A gripper jaw carries one finger and is driven 12.7 mm outward by a wedge. 800 a year. Datum: piston axis (z) and jaw centre line (y), closed, end face toward -y.
- Channel: 35 mm square, y -71 to 71, shared with a second copy turned half round about z.
- Finger: on the face at y -72.5; M6 on a 19.05 mm square, 5 mm dowels at z ±9.525. Load 445 N along y, 152 mm below.
- Wedge: its rib for this jaw fills x 0 to 10, 29.92 mm across flanks, 14 mm high, 34 degrees from z, lower end toward +y. Its centre falls from z 9.41 to -9.41.
- Above the rib a 12.66 mm shaft, below it a fixed 7.95 mm pin, flared to 9 mm at the jaw's underside; both on the axis.
- Vacuum entering the channel's +x side at y 47 must reach the spaces round the wedge.
- Greased, -30 to 150 °C.

The finger puts 445 x 0.152 = 68 N m on this piece, so I want all the guided length I can get. Two copies share the channel, so each is an L: a full block 20 mm long, then a half-width arm to 44 mm past the axis. Fully open, 102 mm is still guided, and each end bears 660 N. Closed, the arm stops 8.5 mm short of the other block.

The slot is 30 mm wide, for 0.08 mm of play on the rib, and 10.05 mm deep, which leaves 7.4 mm of arm behind it. Notches reach 7 mm from the axis for the shaft and 5.2 mm for the pin, lengthened by the travel. Chamfers of 3 mm on the arm's inner edges let the vacuum through.

Flanks and guides slide under load, so it is 16MnCr5, milled from flat bar, case hardened, ground and hard chromed.

CAD program (build123d, mm):

```python
"""Jaw. The origin lies on the piston's axis with the jaw closed; the end face is at -y, the arm at +x."""

import math
from build123d import *

JAW_STROKE = 12.7
WEDGE_ANGLE = 34  # from the piston's axis
PISTON_STROKE = JAW_STROKE / math.tan(math.radians(WEDGE_ANGLE))
PLAY = 0.1  # of the sliding and slip fits; all sizes are before coating, which takes up 0.05 at most
DRILL_POINT = 118
LENGTH = 142
PLATE_T = 6.35
CHANNEL = 35  # square
JAW_Z = PLATE_T + CHANNEL / 2
RIB_SIDE_PLAY = 0.05  # the two jaws twist the wedge about its axis; the ribs' sides bear that on the slots' floors
SLOT_W, SLOT_R, SLOT_LEAD = 30, 0.8, 0.5  # the slot in each jaw
RIB_T = 10
SLOT_DEPTH = RIB_T + RIB_SIDE_PLAY  # from the middle plane
SLOT_WAY = (0, math.sin(math.radians(WEDGE_ANGLE)), -math.cos(math.radians(WEDGE_ANGLE)))  # down the slot of the jaw at -y
WEDGE_Z = JAW_Z + PISTON_STROKE / 2
JAW = CHANNEL - PLAY  # square
JAW_PROUD = 1.5
JAW_END = LENGTH / 2 + JAW_PROUD  # end face from the middle, closed
JAW_CHAMFER = 0.7  # round the end face and the arm's end
JAW_EDGE = 0.5  # on the long edges
JAW_BLOCK = 20
ARM_END = 44  # beyond the middle
ARM_FACE = 0.04  # from the middle plane
ARM_ROOT_R = 2  # also in the notches
SHAFT_NOTCH, PIN_NOTCH = 7, 5.2  # room from the piston's axis
VENT, VENT_FROM = 3, 12  # chamfers on the arm's inner edges, from inside the slot and notch to its end
FINGER_PITCH = 19.05
FINGER_TAP_DEPTH, FINGER_DRILL_DEPTH = 12, 15
FINGER_DOWEL = 5
FINGER_DOWEL_DEPTH = 10
FINGER_SCREWS = [(i * FINGER_PITCH / 2, k * FINGER_PITCH / 2) for i in (-1, 1) for k in (-1, 1)]
FINGER_DOWELS = [(0, k * FINGER_PITCH / 2) for k in (-1, 1)]
M6 = (6, 1, 5, 6.6)
REAM_STOCK, REAM_RUNOUT, REAM_CHAMFER = 0.2, 1.5, 0.3
DOWN = (Align.CENTER, Align.CENTER, Align.MAX)


def point_length(d):
    """Length of a twist drill's point."""
    return d / 2 / math.tan(math.radians(DRILL_POINT / 2))


def blind_hole(d, depth):
    """A drilled hole with its point, at the current locations."""
    Hole(d / 2, depth)
    with Locations((0, 0, -depth)):
        Cone(0, d / 2, point_length(d), align=DOWN, mode=Mode.SUBTRACT)


def tapped_hole(thread, tap_depth, drill_depth, flat_floor=False):
    major, _, drill, countersink = thread
    CounterSinkHole(major / 2, countersink / 2, tap_depth, counter_sink_angle=90)
    if flat_floor:
        Hole(drill / 2, drill_depth)
    else:
        blind_hole(drill, drill_depth)


def dowel_hole(d, depth):
    CounterSinkHole(d / 2, d / 2 + REAM_CHAMFER, depth, counter_sink_angle=90)
    blind_hole(round(d - REAM_STOCK, 1), depth + REAM_RUNOUT)


with BuildPart() as jaw:
    with Locations((0, -JAW_END, 0)):
        Box(JAW, JAW_END + ARM_END, JAW, align=(Align.CENTER, Align.MIN, Align.CENTER))
    chamfer(jaw.faces().filter_by(Axis.Y).edges(), JAW_CHAMFER)
    with BuildSketch(Plane.XZ) as section:
        Rectangle(JAW, JAW)
        chamfer(section.vertices(), JAW_EDGE)
    extrude(amount=LENGTH, both=True, mode=Mode.INTERSECT)

    # Room for the other jaw's arm
    with BuildSketch() as step:
        with Locations((ARM_FACE, JAW_BLOCK - JAW_END)):
            Rectangle(JAW, LENGTH, align=(Align.MAX, Align.MIN))
        fillet(step.vertices(), ARM_ROOT_R)
    extrude(amount=JAW, both=True, mode=Mode.SUBTRACT)

    # Sloping slot for the wedge's rib
    with BuildSketch(Plane((0, 0, WEDGE_Z - JAW_Z), x_dir=(1, 0, 0), z_dir=SLOT_WAY)):
        RectangleRounded(2 * SLOT_DEPTH, SLOT_W, SLOT_R)
        with Locations((ARM_FACE + SLOT_LEAD, 0)):
            Polygon((0, SLOT_W / 2), (-1, SLOT_W / 2 + 1), (-1, -SLOT_W / 2 - 1), (0, -SLOT_W / 2), align=None)
    extrude(amount=2 * JAW, both=True, mode=Mode.SUBTRACT)

    # Notches for the shaft above the slot and the guide pin below it
    for room, way in ((SHAFT_NOTCH, 1), (PIN_NOTCH, -1)):
        with BuildSketch():
            with Locations((0, JAW_STROKE / 2)):
                RectangleRounded(2 * room, 2 * room + JAW_STROKE, ARM_ROOT_R)
        extrude(amount=way * JAW, mode=Mode.SUBTRACT)

    # Vents: they join the rooms over and under the wedge and at both arms' ends, so that the purge port reaches them all
    with BuildSketch(Plane.XZ.offset(-VENT_FROM)):
        with Locations((ARM_FACE, JAW / 2), (ARM_FACE, -JAW / 2)):
            RegularPolygon(VENT, 4)
    extrude(amount=-ARM_END, mode=Mode.SUBTRACT)

    # Holes for the finger
    with Locations(*[Location((x, -JAW_END, z), (90, 0, 0)) for x, z in FINGER_SCREWS]):
        tapped_hole(M6, FINGER_TAP_DEPTH, FINGER_DRILL_DEPTH)
    with Locations(*[Location((x, -JAW_END, z), (90, 0, 0)) for x, z in FINGER_DOWELS]):
        dowel_hole(FINGER_DOWEL, FINGER_DOWEL_DEPTH)

result = jaw.part
```
